At the tip of each arm a clamp holds the rotor motor on a 60 mm tube. Cover the clamp and the open tube end against spray, mud and knocks. Four to a machine, 1,200 a year.

Datum: where the rotor's axis crosses the tube's, x outward along the arm, z up. Tube and clamp end at x = 34. The clamp has upright flats at 38 to each side, 13 high, centred on z = 0, which may be used for fixing. Below, its pinch ears reach z = -48 and are 19 wide. Its table starts at z = 48, reaches 50 to each side and ends at x = 34. Under it the heads of the motor's four screws, 10 across, reach down to z = 42, at x = 25 and -25 and 43 to each side. The motor, 163 across at its base, sits above z = 55. It draws its cooling air through windows in its underside, which the cover must not shut off.

The cover goes on from the arm's tip and must come off with a hand tool. It lives in full sun and rotor wash.

This is a light shell with curved corners, and 1,200 a year pays for a mould. I choose ASA, which keeps its colour and toughness in sunlight.

The shell is a trough with 2.5 mm walls, open upward and toward the hinge, so it slides on from the tip. Its sides lean outward toward the top, and the core draws out that way. The floor is at z = -55, which leaves 4.5 mm under the pinch ears. The top edge runs at z = 38, below the clamp's table and 4 mm under the heads of the motor's screws, and beyond the table it rises to 54, just under the motor. The lower sides are bevelled. A slot across the end wall lets in air for the motor, and needs a slide in the mould. The two screw holes also lie across the draw, and are drilled after moulding.

Two M4 screws hold it, one on each side at x = -8. Inside, a pad at each screw meets the clamp's flat, so tightening doesn't bend the wall. Inner corners have 1.5 mm radii, except where the pads meet the walls: those are sharp.

The part in FreeCAD (millimetres):

```python
"""Motor cover."""

import FreeCAD as App
import Part
from FreeCAD import Vector
from math import degrees, radians, tan


def tand(angle):
    return tan(radians(angle))


BOTH = (1, -1)
CLEAR = {3: 3.4, 4: 4.5, 5: 5.5, 6: 6.6, 8: 9, 10: 10.5}
CORNER_R = 1.5
MOUNT_PAD = 38
COVER_X, COVER_HALF, COVER_LOW, COVER_WALL, COVER_SCREW_X = (-40, 68), 43, -55, 2.5, -8
COVER_SIDE = [(COVER_X[0] - 1, -70), (COVER_X[0] + 6, 30), (-30, 38), (31, 38), (46, 54)]
COVER_SLOT = (44, 9, 36)  # width, height, place
COVER_SCOOP = [((0, 28, COVER_LOW), (0, 7, -3)), ((18, 34, -42), (-5, 4, -3))]  # its bevel and its end: a point, and the way that the face looks


def outline(points):
    """A closed polygon."""
    return Part.makePolygon([*points, points[0]])


def mirrored(half):
    """A right half, completed by its left one."""
    return [*half, *[(-x, y) for x, y in reversed(half)]]


def slab(z, width, height, radius, at=(0, 0)):
    """A rounded rectangle at a height, for lofts."""
    dx, dy = width / 2 - radius, height / 2 - radius
    arcs = [Part.makeCircle(radius, Vector(at[0] + i * dx, at[1] + j * dy, z), Vector(0, 0, 1), angle, angle + 90)
            for i, j, angle in ((1, 1, 0), (-1, 1, 90), (-1, -1, 180), (1, -1, 270))]
    edges = []
    for arc, following in zip(arcs, arcs[1:] + arcs[:1]):
        start, end = arc.valueAt(arc.LastParameter), following.valueAt(following.FirstParameter)
        edges += [arc, Part.LineSegment(start, end).toShape()]
    return Part.Wire(edges)


def creases(body):
    """A body's sharp edges that stand out."""
    found = []
    for edge in body.Edges:
        at = edge.valueAt((edge.FirstParameter + edge.LastParameter) / 2)
        faces = body.ancestorsOfType(edge, Part.Face)
        a, b = [face.normalAt(*face.Surface.parameter(at)) for face in (faces[0], faces[-1])]
        if degrees(a.getAngle(b)) > 20 and not body.isInside(at + (a - b).normalize() * 0.05, 1e-6, False):
            found.append(edge)
    return found


def cover_scoop(side, wall):
    halves = []
    for (x, y, z), (u, v, w) in COVER_SCOOP:
        out = Vector(u, side * v, w).normalize()
        place = App.Placement(Vector(x, side * y, z) - out * wall, App.Rotation(Vector(0, 0, 1), out))
        halves.append(Part.makeBox(600, 600, 600, Vector(-300, -300, 0)).transformed(place.toMatrix()))
    return halves[0].common(halves[1])


def cover_body(wall):
    """Drafted upward, scooped out along its lower sides, and running on past its open end."""
    rows = [(COVER_LOW + wall, 6, 6), (COVER_LOW + 5 + wall * 0.6, 2, 2.2), (COVER_LOW + 28 + wall * 0.1, 1.5, 1.6), (60, 0, 0)]  # z, in at the sides, in at the end
    body = Part.makeLoft([slab(z, 200 - 2 * (end + wall), 2 * (COVER_HALF - side - wall), 16 - wall, (COVER_X[1] - 100, 0)) for z, side, end in rows], True, True)
    for s in BOTH:
        body = body.cut(cover_scoop(s, wall))
    return body.Solids[0]


def cover_inside():
    room = cover_body(COVER_WALL)
    room = room.makeFillet(CORNER_R, [e for e in creases(room) if e.CenterOfMass.z < 0])
    for s in BOTH:  # pads with sloping flanks, which the screws draw onto the mount
        pad = Part.makeLoft([outline([Vector(COVER_SCREW_X + x, s * (MOUNT_PAD + y + (z + 6) * tand(0.7)), z) for x, y in mirrored([(width / 2, 0), (width / 2 + 5, 3)])])
                             for z, width in ((-40, 12), (7, 9))], True, True)
        room = room.cut(pad)
    return room


def cover_zone():
    points = [*COVER_SIDE, (120, COVER_SIDE[-1][1]), (120, -100), (COVER_SIDE[0][0] - 2, -100)]
    return Part.Face(outline([Vector(x, -100, z) for x, z in points])).extrude(Vector(0, 200, 0))


def slot_section(x, r):
    w, h, z = COVER_SLOT
    half = (w - h) / 2
    a, b = Vector(x, -half, z - r), Vector(x, half, z - r)
    c, d = Vector(x, half, z + r), Vector(x, -half, z + r)
    return Part.Wire([
        Part.LineSegment(a, b).toShape(),
        Part.Arc(b, Vector(x, half + r, z), c).toShape(),
        Part.LineSegment(c, d).toShape(),
        Part.Arc(d, Vector(x, -half - r, z), a).toShape(),
    ])


def cover_slot():
    x, r = COVER_X[1] + 60, COVER_SLOT[1] / 2 + 1
    return Part.makeLoft([slot_section(x, r), slot_section(x - 66, r - 66 * tand(1))], True, True)


COVER_HOLES = [Part.makeCylinder(CLEAR[4] / 2, 6, Vector(COVER_SCREW_X, s * COVER_HALF, 0), Vector(0, -s, 0)) for s in BOTH]

cover = cover_body(0).common(cover_zone()).cut(cover_inside())
cover = cover.cut(cover_slot())
for hole in COVER_HOLES:
    cover = cover.cut(hole)

result = cover
Part.show(result)
```
